We need a holder for the range sensor that looks for stair edges ahead of a mobile robot; two per robot, 80 a year. Datum: the middle of the outer face of a 30 mm slot-8 profile rail, x along the rail, −y out from it, z up. The rail ends at x = −240. Its slot is 8.2 mm wide and takes M6 slot nuts at x = −175 and −205. The sensor's seat is at (−253, −130, −22), and its beam points outward and 35 degrees down. It has an M12 neck, a 15 mm face, a body 35 mm deep and an 18 mm nut. The aim must hold within 1.5 degrees over door sills; the sensor weighs 15 g. Its lead needs a flat place for a 28 × 16 mm tie mount. A mains cable runs under the rail around x = −185, so keep clear below z = −15 there. Stay within 280 mm of the middle and above z = −50. Indoors, dry.

The load is tiny; the aim is what matters. I laser-cut the bracket from 3 mm aluminium 5052 and bend it twice at 90 degrees. The 35 degrees lie in the cut outline of a web that stands on edge, so no bend angle sets the beam's tilt.

The strip is 36 mm wide. Its foot lies on the rail under two M6 screws. Two screws in one slot could still let it tip, so a 7.9 mm tongue on the web enters the 8.2 mm slot by 4 mm. The bend is notched there so that the tongue can run straight out of the web.

The foot's lower edge is cut back to z = −10 at the screws, clear of the mains cable, and slopes down to full width near the web. The end tab has a 12.5 mm hole, 17 mm from the web, which leaves 8 mm beside the nut's flats. The web's side takes the tie mount.

The part in CadQuery (millimetres):

```python
"""Right cliff bracket."""

import math
import cadquery as cq

FLOOR_Z = 40
FLOOR_T = 3
FLOOR_TOP = FLOOR_Z + FLOOR_T
BAR = 30
POST_Y = 160
POST_LENGTH = 227
RAIL_TOP = FLOOR_TOP + BAR
POST_TOP = RAIL_TOP + POST_LENGTH
CLIFF_AT = (253, -305, 293)
CLIFF_TILT = 35
CLIFF_HOLE = 12.5
CLIFF_STRIP, CLIFF_DROP, CLIFF_WEB, CLIFF_BOLT_X = 36, 8, 17, (175, 205)  # its bracket: width, middle under the cross rail's slot, web beside the sensor's axis, screws
CLIFF_KEY = (7.9, 4)
CLIFF_NOTCH = (13, 9)
CLEAR = {3: 3.4, 4: 4.5, 5: 5.5, 6: 6.6, 8: 9}  # clearance holes
MOUNT_T, MOUNT_R, MOUNT_EDGE = 3, 4, 12


def rounded(corners):
    """A polygon from (x, y) or (x, y, radius)."""
    points = [c[:2] for c in corners]
    outline = cq.Sketch().polygon(points + points[:1])
    for x, y, *radius in corners:
        if radius and radius[0]:
            outline = outline.reset().vertices(cq.selectors.NearestToPointSelector((x, y, 0))).fillet(radius[0])
    return outline.reset()


def folded(line, t, r):
    """The section of a strip, t thick about its middle line, bent at an inside radius r."""
    points = [cq.Vector(*p) for p in line]
    ways = [(b - a).normalized() for a, b in zip(points, points[1:])]
    left, right = [], []
    for point, before, after in zip(points, ways[:1] + ways, ways + ways[-1:]):
        mitre = cq.Vector(-before.y - after.y, before.x + after.x) * (t / 2 / (1 + before.dot(after)))
        turn = before.cross(after).z
        radii = (0, 0) if abs(turn) < 1e-6 else (r, r + t) if turn > 0 else (r + t, r)
        left.append((*(point + mitre).toTuple()[:2], radii[0]))
        right.append((*(point - mitre).toTuple()[:2], radii[1]))
    return rounded(right + left[::-1])


CLIFF_ROOT = (0, -POST_Y - BAR / 2, POST_TOP + BAR / 2)
CLIFF_WEB_X = CLIFF_AT[0] - CLIFF_WEB


def cliff_seat():
    """The left drop sensor, from its bracket's origin; z runs along the beam."""
    return cq.Location(cq.Vector(*CLIFF_AT) - cq.Vector(*CLIFF_ROOT), cq.Vector(1, 0, 0), 90 + CLIFF_TILT)


def make_left_cliff_bracket():
    """Its origin is the middle of the cross rail's outer face. The web stands on edge, and its outline sets the beam's tilt."""
    seat, mid, leg = cliff_seat(), MOUNT_T / 2, MOUNT_EDGE
    (_, y, z), web = (seat * cq.Location((0, 0, -leg))).toTuple()[0], CLIFF_WEB_X - mid
    knee = y - (z + CLIFF_DROP) / math.tan(math.radians(CLIFF_TILT))
    half, tip = CLIFF_KEY[0] / 2, CLIFF_KEY[1]
    foot = folded([(CLIFF_BOLT_X[0] - MOUNT_EDGE, -mid), (web, -mid), (web, -leg)], MOUNT_T, MOUNT_R)
    side = folded([(-leg, -CLIFF_DROP), (knee, -CLIFF_DROP), (y, z)], CLIFF_STRIP, MOUNT_R)
    tab = folded([(-CLIFF_WEB - mid, -leg), (-CLIFF_WEB - mid, -mid), (CLIFF_WEB, -mid)], MOUNT_T, MOUNT_R)
    tongue = [(-leg, half), (tip - 1, half), (tip, half - 1)]
    heel, edge, rise = CLIFF_BOLT_X[1], CLIFF_DROP - CLIFF_STRIP / 2, 2 * CLIFF_DROP
    lead_way = [(0, edge - rise), (heel + rise, edge - rise), (heel, edge, MOUNT_R), (0, edge)]  # the foot keeps off the mains lead under the rail

    web_plane = cq.Workplane("YZ", origin=(web - mid, 0, 0))
    bracket = (
        cq.Workplane("XY", origin=(0, 0, -CLIFF_DROP - CLIFF_STRIP / 2))
        .placeSketch(foot)
        .extrude(CLIFF_STRIP)
    )
    bracket = bracket.union(web_plane.placeSketch(side).extrude(MOUNT_T))
    sensor_tab = cq.Workplane("XZ", origin=(0, CLIFF_STRIP / 2, 0)).placeSketch(tab).extrude(CLIFF_STRIP)
    bracket = bracket.union(cq.Workplane(obj=sensor_tab.val().moved(seat)))

    notch = cq.Workplane(
        "XY", origin=(CLIFF_WEB_X - CLIFF_NOTCH[0], -CLIFF_NOTCH[1], -half - MOUNT_T)
    ).box(*CLIFF_NOTCH, CLIFF_STRIP, centered=False)
    key = web_plane.polyline(tongue + [(u, -v) for u, v in tongue[::-1]]).close().extrude(MOUNT_T)
    bracket = (
        bracket.cut(notch)
        .union(key)
        .cut(cq.Workplane("XZ").placeSketch(rounded(lead_way)).extrude(MOUNT_T))
    )

    return (
        bracket
        .copyWorkplane(cq.Workplane("XZ", origin=(0, -MOUNT_T, 0)))
        .pushPoints([(x, 0) for x in CLIFF_BOLT_X])
        .hole(CLEAR[6], MOUNT_T)
        .copyWorkplane(cq.Workplane(cq.Plane(seat)))
        .pushPoints([(0, 0)])
        .hole(CLIFF_HOLE, MOUNT_T)
    )


result = make_left_cliff_bracket().mirror("YZ")
```
